- The front bearing of a flat steel bar that slides out of a robot's arm and carries the gripper.
- Datum: floor of the pocket that holds this part. The pocket is 6.1 mm long in the bar's direction, 12.2 wide and 8.1 high.
- Bar: 8 wide, 5 high, lying flat. Its underside runs 1.8 mm above the pocket's floor.
- An M3 set screw in the pocket's side wall points at the middle of the bar's height.
- The bar presses down with up to 21 N in use, and 220 N if someone leans on the gripper. It moves at 100 mm/s and is unlubricated.
- Side play matters: it is magnified several times at the gripper. It must be possible to take up wear.
- Quantity: 100 a year.

The load only presses downward, so the bar needs a floor and two sides but no roof. That makes a U, sawn from 12 x 8 mm acetal flat bar in 6 mm lengths, with the way milled into it. Acetal runs dry on steel, and 21 N on 8 x 6 mm is 0.44 MPa. Leaning makes it 4.6 MPa for a moment.

The way is 8.06 mm wide, 0.03 mm a side. Because the U is open on top, its walls, 2 mm thick, can bend. The set screw pushes one of them toward the bar and closes the play as it wears. A closed ring wouldn't give way like that.

Both ends of the way flare by 0.5 mm a side, so the bar enters easily and no sharp edge scrapes its sides. The floor doesn't flare: as drawn, it ends in two square edges, right where the bar presses. Break both by 0.2 mm before the guide is fitted. That leaves 5.6 mm of floor under the bar, and makes it 0.47 MPa in use and 4.9 MPa when someone leans on the gripper. The floor is 1.8 mm thick, as the bar's height asks.

The part in build123d (millimetres):

```python
"""Bar guide."""

from build123d import *

LEAD_IN = 0.5
BAR_W = 8
GUIDE_L, GUIDE_W, GUIDE_H, GUIDE_FLOOR, GUIDE_PLAY = 6, 12, 8, 1.8, 0.03  # the bar lies in an acetal U, which a set screw closes as it wears
CUT = Mode.SUBTRACT


def block(x0, x1, y0, y1, z0, z1, mode=Mode.ADD):
    with Locations((x0, y0, z0)):
        Box(x1 - x0, y1 - y0, z1 - z0, align=(Align.MIN,) * 3, mode=mode)


GUIDE_WALL = [(x, BAR_W / 2 + GUIDE_PLAY + flare) for x, flare in ((0, LEAD_IN), (LEAD_IN, 0), (GUIDE_L - LEAD_IN, 0), (GUIDE_L, LEAD_IN))]

with BuildPart() as guide:
    block(0, GUIDE_L, -GUIDE_W / 2, GUIDE_W / 2, 0, GUIDE_H)
    with BuildSketch(Plane.XY.offset(GUIDE_FLOOR)):
        Polygon(*[(x, -y) for x, y in GUIDE_WALL], *GUIDE_WALL[::-1], align=None)
    extrude(amount=GUIDE_H, mode=CUT)

result = guide.part
```
